- Closes the opening over a robot's limb fuses, and looks like a raised housing on its belly.
- Datum: middle of the opening's lower edge, in the plane of two lugs' faces; z up, depth counted forward.
- Opening: x ±30, z 0 to 66. On the middle line the belly's surface runs from 8 mm behind the datum at the lower edge to 1 mm in front of it at the upper, and it curves back toward the sides.
- Lugs: 9 mm wide, reaching in from the top and bottom edges, with M3 threaded inserts at z 9 and 56.
- Just below, another housing ends at z −2 and stands 11 mm forward.
- A technician opens it on site with one hex key; nothing else may have to come off.
- The screws should not catch the eye.
- Black; 40 a year.

Two M3 screws on the middle line hold it, so one key opens it. They sit at the bottom of a slot in the front that reads as part of the styling. Their heads are sunk, with 3 mm of material under them.

The piece is a faceted block, about 83 mm wide and 88 high, that stands 28 mm forward of the lugs. It overlaps the opening on all sides, which hides the gap. Its back follows the belly at 0.2 mm, and a groove 12 mm wide takes the lugs with 1.5 mm a side, so it finds its place by hand. At the bottom it is cut away to lap over the lower housing, with 0.4 to 0.5 mm of room.

Sintered PA12, smoothed and painted, gives these facets without a mould.

CAD program (CadQuery, mm):

```python
"""Fuse hatch. The upper housing on the belly. Its two screws lie in its slot.
It is drawn in the robot's frame: z is up, forward is -y, and the brief's datum lies at (0, -115, 1072)."""

import math
import cadquery as cq

POST_FLOOR = 3
BOND = 0.1
FAR = 400
BOTH = (1, -1)


def sin(angle):
    return math.sin(math.radians(angle))


def cos(angle):
    return math.cos(math.radians(angle))


def hull(points):
    """The convex solid around the points."""
    corners = [cq.Vector(*p) for p in points]
    outlines = []
    for i, a in enumerate(corners):
        for j, b in enumerate(corners[:i]):
            for c in corners[:j]:
                normal = (b - a).cross(c - a)
                heights = [normal.dot(p - a) for p in corners]
                if normal.Length < 1e-6 or (max(heights) > 1e-6 and min(heights) < -1e-6):
                    continue
                flat = [k for k, height in enumerate(heights) if abs(height) < 1e-6]
                if flat not in [known for known, _ in outlines]:
                    outlines.append((flat, normal.normalized()))
    faces = []
    for flat, normal in outlines:
        ring = [corners[k] for k in flat]
        middle = sum(ring, cq.Vector(0, 0, 0)) * (1 / len(ring))
        u = ring[0] - middle
        v = normal.cross(u)
        ring.sort(key=lambda p: math.atan2((p - middle).dot(v), (p - middle).dot(u)))
        faces.append(cq.Face.makeFromWires(cq.Wire.makePolygon(ring, close=True)))
    return cq.Solid.makeSolid(cq.Shell.makeShell(faces))


def eased(table, x):
    """The row of a table (x, ...) at x, on curves through its rows that never overshoot them."""
    k = min(max(sum(row[0] <= x for row in table) - 1, 0), len(table) - 2)
    rates = [[(v - u) / (b[0] - a[0]) for u, v in zip(a, b)] for a, b in zip(table, table[1:])]
    slopes = [rates[0], *([2 * p * q / (p + q) if p * q > 0 else 0 for p, q in zip(a, b)] for a, b in zip(rates, rates[1:])), rates[-1]]
    h = table[k + 1][0] - table[k][0]
    t = min(max((x - table[k][0]) / h, 0), 1)
    return [(1 + 2 * t) * (1 - t) ** 2 * a + t * (1 - t) ** 2 * h * p + t * t * (3 - 2 * t) * b + t * t * (t - 1) * h * q
            for a, b, p, q in zip(table[k], table[k + 1], slopes[k], slopes[k + 1])]


def section(z, x0, x1, y0, y1, front, back):
    """A level outline from x0 to x1 and y0 to y1; front and back say how full it is: 2 an ellipse, 6 nearly square."""
    points = []
    for k in range(24):
        angle = 93 + 15 * k
        n = front if sin(angle) < 0 else back
        radius = (abs(cos(angle)) ** n + abs(sin(angle)) ** n) ** (-1 / n)
        points.append(cq.Vector((x0 + x1 + (x1 - x0) * radius * cos(angle)) / 2, (y0 + y1 + (y1 - y0) * radius * sin(angle)) / 2, z))
    return cq.Wire.assembleEdges([cq.Edge.makeSpline(points, periodic=True, parameters=list(range(25)))])


def body(rows, inset):
    """A smooth solid through rows (z, x0, x1, y0, y1, front, back), less the inset all round. It runs a little past its ends."""
    table = [(0, *rows[0])]
    for a, b in zip(rows, rows[1:]):
        step = math.hypot(b[0] - a[0], max(abs(v - u) for u, v in zip(a[1:5], b[1:5])))
        table.append((table[-1][0] + step, *b))
    length = table[-1][0]
    count, wires = min(max(round(length / 14), 12), 26), []
    for k in range(count):
        s = length * k / (count - 1)
        row, before, after = (eased(table, s + d)[1:] for d in (0, -2, 2))
        slopes = [(after[i] - before[i]) / (after[0] - before[0]) * way for i, way in ((1, -1), (2, 1), (3, -1), (4, 1))]
        lean = sum(slopes) / 4
        rise = inset * lean / math.hypot(1, lean)
        if k == 0:
            rise = -abs(inset) / 5
        elif k == count - 1:
            rise = abs(inset) / 5
        sides = [row[i + 1] + way * (inset * math.hypot(1, m) - m * rise) for i, (m, way) in enumerate(zip(slopes, (1, -1, 1, -1)))]
        wires.append(section(row[0] + rise, *sides, *row[5:]))
    return cq.Solid.makeLoft(wires)


CLEAR = 3.4  # clearance holes
BORED = 6  # counterbores for cap screws

HATCH, HATCH_SCREWS, HATCH_SEAT, HATCH_SLOT = (30, 1072, 1138), [(0, 1081), (0, 1128)], -115, -128  # over the fuses: half width, z from and to; y of its lugs, and of its slot's floor
TRUNK = ((884, -62, 62, -70, 80, 2.2, 2.6), (930, -112, 112, -86, 100, 2.2, 2.7), (980, -134, 134, -97, 112, 2.2, 2.7), (1040, -136, 136, -103, 116, 2.2, 2.7), (1100, -137, 137, -110, 120, 2.3, 2.7),
         (1160, -144, 144, -118, 126, 2.5, 2.7), (1220, -149, 149, -120, 132, 2.6, 2.8), (1290, -151, 151, -108, 134, 2.6, 2.9), (1340, -149, 149, -80, 129, 2.6, 2.9), (1378, -138, 138, -50, 116, 2.6, 2.7))
BELLY_HOUSING = ((12, -143, 1142), (20, -143, 1122), (13, -136, 1066), (24, -105, 1156), (48, -100, 1122), (42, -96, 1076), (22, -98, 1056))
LOWER_HOUSING_TOP = 1070

housing = hull([(s * x, y, z) for s in BOTH for x, y, z in BELLY_HOUSING])

# room for the top of the housing below
below = cq.Workplane("XY").box(80, 126.5, LOWER_HOUSING_TOP + 0.4 - 1040, centered=(True, False, False)).translate((0, -126.5, 1040))

lugs = (
    cq.Workplane("XY")
    .box(12, -HATCH_SEAT, HATCH[2] - HATCH[1] + 10, centered=(True, False, False))
    .edges("|Y")
    .fillet(2)
    .translate((0, HATCH_SEAT, HATCH[1] - 5))
)

slot = (
    cq.Workplane("XZ", origin=(0, HATCH_SLOT, 0))
    .polyline([(6, 1076), (10, 1120), (5, 1134), (-5, 1134), (-10, 1120), (-6, 1076)])
    .close()
    .extrude(FAR + HATCH_SLOT)
)

screws = cq.Workplane("XZ").pushPoints(HATCH_SCREWS).circle(CLEAR / 2).extrude(FAR, both=True)
heads = (
    cq.Workplane("XZ", origin=(0, HATCH_SEAT - POST_FLOOR, 0))
    .pushPoints(HATCH_SCREWS)
    .circle(BORED / 2)
    .extrude(FAR + HATCH_SEAT - POST_FLOOR)
)

result = (
    cq.Workplane(obj=housing)
    .cut(cq.Workplane(obj=body(TRUNK, -2 * BOND)))
    .cut(below)
    .cut(lugs)
    .cut(slot)
    .cut(screws)
    .cut(heads)
)
```
